Between the motor and the reducer of a robot joint we need a part that holds the motor shaft's front bearing and keeps the reducer's grease out of the motor.

The datum is a ledge in the housing, facing forward, between 85 and 110 mm in diameter. The bore in front of it is 110 mm and also centres the reducer, whose back face lies 5 mm ahead of the ledge. Twelve M4 screws pass through the reducer into the ledge, on a 102 mm circle, the first at 15°. They clamp everything against 207 N m.

The bearing, 25 x 37 x 7, sits from 0 to 7 mm and is pushed forward by a 60 N spring and, under braking, by the gear's thrust. The shaft is 25 mm and turns at 3,025 rpm; its axis must lie within 0.02 mm of the gear's. A 25 x 33 x 4 lip seal goes in front of the bearing.

Inside the reducer there is room 60 mm across, up to 24 mm ahead of the ledge. Quantity: 4,500 a year.

Concentricity rules this part, so it shares the reducer's 110 mm bore: its rim is 109.992 mm, a close sliding fit. Rim, bearing seat and seal seat are all round the same axis, which makes it a turned piece. 6061-T6 is light and strong enough for a clamped disc.

The disc is 5 mm thick, to fill the space between ledge and reducer, with twelve 4.5 mm holes for the screws. From its middle a 42 mm boss reaches 12.7 mm ahead of the ledge, well inside the reducer's room.

The bearing enters from behind into a 37.02 mm seat, which leaves a thin gap for retaining compound. It stops against a step, so forward thrust goes straight into metal. In front lies the 33 mm seal seat, closed by a lip with a 27 mm hole that clears the shaft by 1 mm.

Grease could also creep along the ledge. A groove in the rear face, 1.5 mm wide and 0.8 deep, takes an 87 x 1 O-ring there.

The part in build123d (millimetres):

```python
"""Large front carrier. Z points forward, and the housing's ledge lies at Z = 27."""

import math
from types import SimpleNamespace
from build123d import *

CLOSE = 0.004  # reducer and front carrier in their common bore, H6/js5; with its seats the wave generator stands 0.02 off the gear at most
SEAT = 0.01  # on a bonded bearing seat's radius
LEAD_IN = 0.4
STANDOFF = 15
HOLDER_POST = 10
CAP_POST = 30
BOARD = 1.6
READER, READER_GAP, CODE_RING = (5, 5, 0.9), 0.4, 1.5
RING_TRAVEL = 0.8  # each ring's hub slides this far either way to set the gap; the parts between ring and reader stray 0.7 at most
POLE, TRACKS = 1.28, 3.6  # iC-MU: pole width on the master track, and the step from there to the nonius track
CLUTCH_WASHER = 1
GUARD_GRIP = 2.5
GUARD_COLLAR = 2
MOTOR_PLUG_HEIGHT = 10
O_RING_GROOVE = (1.5, 0.8)
CLEARANCE = {2.5: 2.9, 3: 3.4, 4: 4.5}


def module(**sizes):
    """A joint module's sizes. Z runs along its axis toward the output, X along the side port; *_r are radii."""
    m = SimpleNamespace(**sizes)
    m.face = m.seam + m.recess
    m.floor = m.port_rim - m.recess
    m.rim_back = m.face - m.rim_thickness
    m.ring_from = m.nose - 1.5
    m.spline_back = m.gear_face - m.spline_width
    m.gear_back = m.gear_face - m.gear_length
    m.race_front = m.spline_back - 1
    m.cam_front = m.gear_face - 0.3
    m.cam_back = m.cam_front - m.cam_length
    m.key_at = m.cam_front - m.cam_length / 2
    m.shaft_front = m.gear_face + 2.7
    m.hub_back = m.gear_face + 3.5
    m.shoulder = m.gear_back - m.front_plate
    m.web_back = m.shoulder - m.web
    m.stack_back = m.stack_front - m.stack
    m.star_front = m.collar_face - m.lining
    m.star_back = m.star_front - m.star
    m.washer_front = m.star_back - m.lining
    m.spring_front = m.washer_front - CLUTCH_WASHER
    m.clip_back = m.spring_front - m.spring_height - m.star_clip[1]
    m.shroud_front = m.collar_face + 0.5
    m.star_seat_r = m.star_clip[0] / 2
    m.rear_bearing = m.bearing_front - m.bearing[2]
    m.seat_floor = m.rear_bearing - m.wave - m.shim[2]
    m.board_under = m.carrier_back - STANDOFF
    m.board_top = m.board_under - BOARD
    m.holder = m.board_top - HOLDER_POST
    m.cap_boss = m.carrier_back - CAP_POST
    m.motor_ring = m.board_under + READER[2] + READER_GAP
    m.shaft_back = m.motor_ring + RING_TRAVEL
    m.output_ring = m.board_top - READER[2] - READER_GAP
    m.reader_r = round(4 * (m.pole_pairs * POLE / math.pi - TRACKS / 2)) / 4  # midway between the tracks, on the board's grid
    m.stub_r = m.tube_bearing[0] / 2
    m.motor_hub = SimpleNamespace(bore_r=m.bearing[0] / 2 - 1.5, length=9, flat=7.8, screw_angles=(0,))
    m.output_hub = SimpleNamespace(bore_r=m.stub_r, length=6, flat=4, screw_angles=(0, 90))
    m.tube_back = m.output_ring - CODE_RING - m.output_hub.flat
    m.tube_front = m.face + GUARD_GRIP
    m.liner_back = m.holder + GUARD_COLLAR - GUARD_GRIP + RING_TRAVEL
    m.seal_back = m.shaft_front - m.tube_seal[2] - 0.3
    m.fet_angles = [m.stage + (k - 2.5) * m.fet_step for k in range(6)]
    m.bridge_angles = (m.stage - m.bridge_span, m.stage + m.bridge_span)
    m.motor_plug = ((m.lead + 4, 3 * m.lead_pitch + 1, MOTOR_PLUG_HEIGHT), m.lead_pitch, 3)
    m.output_angles = [360 * k / m.output_pairs + side * m.output_spread + 180 / m.output_pairs
                       for k in range(m.output_pairs) for side in (-1, 1)]
    return m


LARGE = module(
    name="Large", screw=4,
    # skin
    barrel_r=59, port_r=58, port_rim=68.5, front=61, nose=67, seam=72, blend=1.5, step_apex=27, step_end=59.5,
    rim=-46.3, skirt=1.8, bead_r=61.3, bead_width=8.5, cap_face=-75, cap_r=57.9, cap_edge=5.5, cap_wall=2.6,
    post_r=48, post_angles=(45, 135, 225, 315), post_stud=8,
    # coupling
    recess=6.5, pilot_r=55.5, land_r=56.5, rim_thickness=7.5, neck_r=44.5, bolt_r=50, bolt_length=16, keyhole=8.5, twist=9,
    bolt_angles=(33, 54, 75, 105, 126, 147, 213, 234, 255, 285, 306, 327),  # none near 0 or 180, where a side port's floor is thin
    rib=2, rib_rings=(16, 44), window=(-30, 9, 16), face_o_ring=87,
    # reducer with its crossed roller bearing
    ratio=121, rated=133, peak=207, speed=150, gear_face=66, gear_length=34, gear_r=55, pitch_r=31.75, spline_r=42.5, spline_width=10,
    relief_r=32.7, brim=3.3, race_r=44.5, roller=3, gear_bolt_r=51, gear_bolts=12, gear_screw=35, o_rings=(92, 67),
    output_r=38.5, output_pairs=8, output_spread=11.25, output_screw=25, cam_r=11, cam_length=14, key=(4, 10, 2.5), cam_clip=(22, 1.2, 21),
    # motor, shaft and carriers
    front_plate=5, web=6, stator_r=42.5, stack=23, stack_front=20, winding=5.5, stator_rim=2.2, gap_r=31.5, rotor_r=25.5, collar_r=27,
    sleeve_bore_r=41.5, sleeve_r=44.5, sleeve_end=-26.5, shell_r=54.3, bearing=(25, 37, 7), bearing_front=-23, seal=(25, 33, 4),
    wave_strip=0.5, wave=0.7, wave_free=1.45, shim=(26, 37, 1.1),
    carrier_r=53, carrier_back=-33.5, carrier_bolt_r=48, carrier_angles=(30, 120, 210, 300), carrier_screw=16,
    # brake and its clutch
    collar_face=-13.5, lining=0.8, star=1.5, star_r=34, star_hub_r=22, star_arm=(12, 3.5, 4), star_clip=(30, 1.5, 28.6),
    washer_r=24, washer_flat=13.5, spring=(46.5, 30.5, 0.55), spring_height=0.85, spring_free=1.4,
    pin_at=(31.5, 90), pin=8, tail=3, stroke=4, solenoid=20, solenoid_thread=12, shroud=(37.6, 38.8),
    # encoders and wire tube
    pole_pairs=64, code_r=28, reader_angles=(0, 90), tube_r=6, tube_bore_r=4, tube_bearing=(10, 19, 5), tube_seal=(12, 16, 3),
    hub_r=17, hub=4, hub_bolt_r=12.5, hub_screw=8, setting_angle=238,
    # board with its power stage and heat bridge
    board_screw=3, mount_r=33.5, standoff_angles=(42, 305), dowel_angles=(122, 288),
    stage=180, fet=(6, 5, 1), fet_step=12, bridge=9, bridge_span=44,
    # wires, terminals and sockets
    way_r=50.3, way=(45.5, 22), wire=2.6, lanes=((0.4, 1.3), (-1.4, 0.6)), lead=2, lead_pitch=5.5, leg=1.6, motor_plug_r=41, sensor_plug_r=47.5,
    terminal=(12.5, 15.3, 21.5), terminal_pitch=7.62, terminal_entry=7, terminal_leg=2.3, terminals=((35.5, 0), (41, 270)), outlet=(46, 247),
    can_sockets=((46, -24), (34, 66)), brake_socket_r=46,
)
DOWN = (Align.CENTER, Align.CENTER, Align.MAX)
FLIP = Rot(180, 0, 0)


def spot(radius, angle, z, back=False):
    """A place round the axis, X outward; Z looks forward, or backward."""
    return Rot(0, 0, angle) * Pos(radius, 0, z) * (FLIP if back else Location())


def circle_of(radius, angles, z, back=False):
    return [spot(radius, angle, z, back) for angle in angles]


def spread(count):
    return [(k + 0.5) * 360 / count for k in range(count)]


def section(*corners):
    """Half section of a round piece from its corners (r, z); a third number chamfers that corner."""
    with BuildSketch(Plane.XZ) as half:
        with BuildLine():
            Polyline(*[corner[:2] for corner in corners], close=True)
        make_face()
        for r, z, size in (corner for corner in corners if len(corner) == 3):
            chamfer(half.vertices().sort_by_distance((r, z, 0))[0], size)
    return half.sketch


def ring_section(inner, outer, z0, z1):
    return section((inner, z0), (outer, z0), (outer, z1), (inner, z1))


def drilled(places, d, depth):
    with Locations(*places):
        Cylinder(d / 2, depth, align=DOWN, mode=Mode.SUBTRACT)


def groove_radius(bore):
    return (bore + O_RING_GROOVE[0]) / 2 - 0.1


def o_ring_groove(bore, face):
    """In a face whose place looks out of the metal; it squeezes the ring by a fifth."""
    (width, depth), r = O_RING_GROOVE, groove_radius(bore)
    with BuildPart(mode=Mode.PRIVATE) as groove:
        revolve(ring_section(r - width / 2, r + width / 2, -depth, 0), Axis.Z)
    add(face * groove.part, mode=Mode.SUBTRACT)


def front_carrier_section(m):
    bore, outer, width = m.bearing
    step = m.shoulder + width
    stop = step + m.seal[2] + 0.5
    return section((outer / 2 + SEAT, m.shoulder, LEAD_IN), (m.gear_r - CLOSE, m.shoulder, 0.6), (m.gear_r - CLOSE, m.gear_back, 0.3), (outer / 2 + 2.5, m.gear_back),
                   (outer / 2 + 2.5, stop + 1.2, 0.6), (bore / 2 + 1, stop + 1.2), (bore / 2 + 1, stop), (m.seal[1] / 2, stop),
                   (m.seal[1] / 2, step, 0.3), (outer / 2 + SEAT, step))


m = LARGE

with BuildPart() as carrier:
    revolve(front_carrier_section(m), Axis.Z)
    drilled(circle_of(m.gear_bolt_r, spread(m.gear_bolts), m.gear_back), CLEARANCE[m.screw], m.front_plate)
    o_ring_groove(m.face_o_ring, Pos(0, 0, m.shoulder) * FLIP)

result = carrier.part
```
